A servo motor drives a robot's shoulder reducer in line. One piece must join them, centre both and keep the reducer's grease out of the motor. Heights are from the motor's face.

1. Motor: 80 mm square, pilot 70 mm across and 2.5 high, four M6 screws on a 90 mm circle through its 8 mm flange, at the corners. Peak torque 7.2 N m; mass 2.9 kg, overhung.
2. Reducer: rear face at 10 mm, 113 mm across, with a 60 mm bore 7 mm deep and four M5 threads on a 100 mm circle, midway between the motor's corners.
3. Input hub: 30 mm across, starting at 6 mm. A 30 × 47 × 7 lip seal runs on it.
4. All these screws are driven from the motor's side.
5. 400 a year.

Both pilots and the seal pocket have to share one axis, so this is a turned piece, in 6061-T6 aluminium from a sawn slug. The two pilots are held to a position of 0.04 mm.

The disc is 112 mm across and 10 thick, which sets the motor's distance. One side has a 70 mm recess, 4 deep, for the motor's pilot. The other has a 60 mm nose, 6 long, that enters the reducer's bore and stops short of its end. The seal sits in the nose, in a pocket 47 mm across and 7 deep. Between recess and pocket stays a 5 mm web with a 34 mm hole, 2 mm clear of the hub. An O-ring groove round the nose closes the other way out for the grease.

The M6 threads go through the disc, and the motor's screws use 8 mm of them. The M5 heads lie beside the flats of the motor, nearly 6 mm clear of it.

CAD program (build123d, mm):

```python
"""J2 motor adapter."""

import math
from typing import NamedTuple
from build123d import *

X, Y, Z = Vector(1, 0, 0), Vector(0, 1, 0), Vector(0, 0, 1)
PITCH = {3: 0.5, 4: 0.7, 5: 0.8, 6: 1, 8: 1.25, 10: 1.5}
CLEAR = {3: 3.4, 4: 4.5, 5: 5.5, 6: 6.6, 8: 9, 10: 11}
LEAD = 0.5  # lead-in chamfer of seats and spigots
FIT = 0.02  # a spigot is this much under its seat
O_SQUEEZE, O_ROOM = 0.25, 1.4  # of an O-ring's cord: what is squeezed, and its groove's width


def facing(at, way):
    """The plane through a point whose normal is way; its x lies along X where it can."""
    way = Vector(way).normalized()
    side = Y if abs(way.X) > 0.7 else X
    return Plane(Vector(at), side - way * side.dot(way), way)


def circle_of(at, way, pcd, count, start=0):
    turns = [math.radians(start + 360 * k / count) for k in range(count)]
    return [facing(at, way).from_local_coords((pcd / 2 * math.cos(t), pcd / 2 * math.sin(t))) for t in turns]


class Bolts(NamedTuple):
    """A set of screws. The spots lie on the face of the tapped piece, way points to the heads, grip is what they clamp."""
    m: int
    length: float
    grip: float
    way: Vector
    spots: list
    kind: str = "ISO4762"
    washer: float = 0

    @property
    def thread(self):
        return self.length - self.grip - self.washer + 2 * PITCH[self.m]

    @property
    def drilled(self):
        return self.thread + 2 * PITCH[self.m]

    def seen_from(self, place):
        plane = Plane(place)
        return self._replace(way=plane.to_local_coords(plane.origin + self.way), spots=[plane.to_local_coords(Vector(p)) for p in self.spots])


class Motor(NamedTuple):
    """An AC servo with brake and absolute encoder. The flange face is z = 0, the shaft points up."""
    frame: float
    corner: float
    flange: float
    square: float  # to the end of the square part
    round_d: float
    stator: float  # to the end of the stator
    brake: float  # to the end of the brake
    cap_d: float
    length: float
    pilot: float
    pcd: float
    shaft: float
    shaft_l: float
    key: float  # key width; 0: a flat
    flat: float = 0  # its length, where a D bore slides over it


class Reducer(NamedTuple):
    """A closed unit: a strain wave gear of its size, or a cycloidal one. The output face is z = 0, the input points down."""
    size: int
    out_d: float
    out_t: float
    body_d: float
    flange_d: float
    flange_top: float
    flange_bottom: float
    rear_d: float
    length: float
    in_d: float
    in_end: float
    bore: float
    wall: float = 2  # of the housing, at the input
    discs: float = 0  # diameter of a cycloidal gear


MOTOR_750 = Motor(80, 104, 8, 44, 72, 76, 100, 54, 122, 70, 90, 19, 35, 6)
J2_UNIT = Reducer(25, 94, 20, 113, 133, 18, 38, 113, 62, 30, 66, 0, wall=7, discs=88)
J2_INPUT_SEAL = (30, 47, 7)
J2_OUT = 80
J2_ADAPTER_D, J2_ADAPTER_T, J2_ADAPTER_SPIGOT, J2_ADAPTER_NOSE = 112, 10, 60, 6
ADAPTER_O_RING = (57.7, 1.5, J2_ADAPTER_T + J2_ADAPTER_NOSE / 2)
J2_MOTOR_Y = J2_OUT - J2_UNIT.length - J2_ADAPTER_T
J2_ADAPTER_BOLTS = Bolts(5, 20, J2_ADAPTER_T, -Y, circle_of((0, J2_OUT - J2_UNIT.length, 0), Y, 100, 4))
J2_MOTOR_BOLTS = Bolts(6, 16, MOTOR_750.flange, -Y, circle_of((0, J2_MOTOR_Y, 0), Y, MOTOR_750.pcd, 4, 45))
J2_MOTOR_AT = Plane((0, J2_MOTOR_Y, 0), X, Y).location


def rod(d, at, way, length):
    return Solid.make_cylinder(d / 2, length, facing(at, way))


def turned(profile, plane=Plane.XY):
    """A solid of revolution about the plane's normal, from (radius, height) corners."""
    corners = [plane.from_local_coords((r, 0, z)) for k, (r, z) in enumerate(profile) if (r, z) != profile[k - 1]]
    return Solid.revolve(Face(Wire.make_polygon(corners)), 360, Axis(plane.origin, plane.z_dir))


def cut(*tools):
    add(list(tools), mode=Mode.SUBTRACT)


def o_ring_groove(bore, cord, z, in_face=0):
    """The groove of an O-ring: round a pilot at the height z, or in a face there that looks down (1) or up (-1)."""
    r, deep, wide = bore / 2, (1 - O_SQUEEZE) * cord * in_face, O_ROOM * cord
    return turned([(r, z), (r + wide, z), (r + wide, z + deep), (r, z + deep)] if in_face else [(r, z - wide / 2), (r + cord, z - wide / 2), (r + cord, z + wide / 2), (r, z + wide / 2)])


def through(bolts, place, d=0):
    """Through holes of a set of screws, for a piece that lies at this place."""
    return [rod(d or CLEAR[bolts.m], (p.X, p.Y, -100), Z, 200) for p in bolts.seen_from(place).spots]


class Section(NamedTuple):
    """Half of a turned piece's section as (radius, z) corners; both lists rise."""
    outside: list
    inside: list

    def solid(self):
        return turned([*self.outside, *self.inside[::-1]])


def j2_adapter_section():
    r, t, pilot, nose, top = J2_ADAPTER_D / 2, J2_ADAPTER_T, MOTOR_750.pilot / 2, (J2_ADAPTER_SPIGOT - FIT) / 2, J2_ADAPTER_T + J2_ADAPTER_NOSE
    seal, floor = J2_INPUT_SEAL[1] / 2, top - J2_INPUT_SEAL[2]
    return Section([(r - LEAD, 0), (r, LEAD), (r, t - LEAD), (r - LEAD, t), (nose, t), (nose, top - LEAD), (nose - LEAD, top)],
                   [(pilot + LEAD, 0), (pilot, LEAD), (pilot, 4), (17, 4), (17, floor), (seal, floor), (seal, top - LEAD), (seal + LEAD, top)])


with BuildPart() as adapter:
    add(j2_adapter_section().solid())
    cut(o_ring_groove(*ADAPTER_O_RING), *through(J2_ADAPTER_BOLTS, J2_MOTOR_AT), *through(J2_MOTOR_BOLTS, J2_MOTOR_AT, J2_MOTOR_BOLTS.m))

result = adapter.part
```
